A tool carriage hangs from two profile rails under a machine's roof girder. The girder's floor is steel sheet only 4 mm thick, so each rail needs a seat that can hold its screws. Use one end of the rail as datum.

- Rail: 2,024 mm long and 23 mm wide, with 34 screws M6. The first is 22 mm from the end, and the rest follow every 60 mm. Each screw reaches 12 mm past the rail.
- Beyond each end of the rail stands a stop pin, 20 mm in diameter, touching it. Its M10 stud is 13 mm long.
- Load: about 700 N of downward pull at each of two guide blocks, anywhere along the rail.
- The seat joins the girder's underside for good.
- 20 a year.

In the 4 mm floor, an M6 screw would find less than one diameter of thread. A bar under the floor gives each screw its full 12 mm, two diameters, and takes the 13 mm studs of the stop pins as well. At its finished thickness of 20 mm, it has depth to spare for both.

I saw it from mild steel flat bar 40 mm wide and 25 mm thick, which welds to the girder without trouble. The width leaves 8.5 mm on each side of the 23 mm rail, so the rail can be shifted straight by dial gauge and the welds stay out of its way.

The length is 2,068 mm. The pins' centres lie 10 mm past the rail's ends, and another 12 mm of bar carries on beyond them. All 36 holes run right through the bar. The program doesn't count from the rail's end, the datum you asked for. Add 1,267 mm to each y for that: the first screw, at y = -1245, then lies at 22 mm.

The other 5 mm of the bar's thickness is there to be milled off. A bar of 20 mm from the start can be 0.5 mm off in thickness, and welding it to a 4 mm floor bends it further, while two profile rails side by side bear only about 0.1 mm of difference in height. So once both seats are welded on, they are milled in one plane, down to the 20 mm that the program shows. The holes are drilled and tapped in the same setting, because welding would shift them and the rail leaves its screws only 0.3 mm of play each way. Threads 15 mm deep take the screws and the studs, and leave 5 mm for chips.

CAD program (CadQuery, mm):

```python
"""Rail pad. y runs along the rail, whose ends lie at y = -1267 and y = 757. The rail hangs from z = 0, and z = 20 is welded to the girder.

Drawn as finished: it is sawn from 25 mm bar, and both pads are milled in one plane, drilled and tapped after welding.
"""

import cadquery as cq


def row(count, pitch, middle=0):
    return [middle + (k - (count - 1) / 2) * pitch for k in range(count)]


guide_25 = dict(m=6, block_l=84)
rail_pitch = 60
stop_pin = dict(d=20, m=10)
x_axis = dict(range=(-1510, 100), blocks=(300, 600), pad_w=40, pad_t=20, pad_end=12, overrun=15)


def rail_span(axis, guide):
    """From end to end of a rail: all that its blocks run over, with an overrun at each end."""
    beyond = guide["block_l"] / 2 + axis["overrun"]
    return (min(axis["blocks"]) + axis["range"][0] - beyond, max(axis["blocks"]) + axis["range"][1] + beyond)


def rail_holes(axis, guide):
    a, b = rail_span(axis, guide)
    return row(int((b - a - 20) // rail_pitch) + 1, rail_pitch, (a + b) / 2)


def rail_stops(axis, guide):
    a, b = rail_span(axis, guide)
    return (a - stop_pin["d"] / 2, b + stop_pin["d"] / 2)


first, last = rail_stops(x_axis, guide_25)

part = (
    cq.Workplane("XY", origin=(0, (first + last) / 2, 0))
    .box(x_axis["pad_w"], last - first + 2 * x_axis["pad_end"], x_axis["pad_t"], centered=(True, True, False))
    .faces(">Z").workplane(origin=(0, 0, 0))
    .pushPoints([(0, y) for y in rail_holes(x_axis, guide_25)])
    .hole(guide_25["m"])
    .faces(">Z").workplane(origin=(0, 0, 0))
    .pushPoints([(0, first), (0, last)])
    .hole(stop_pin["m"])
)

result = part
```
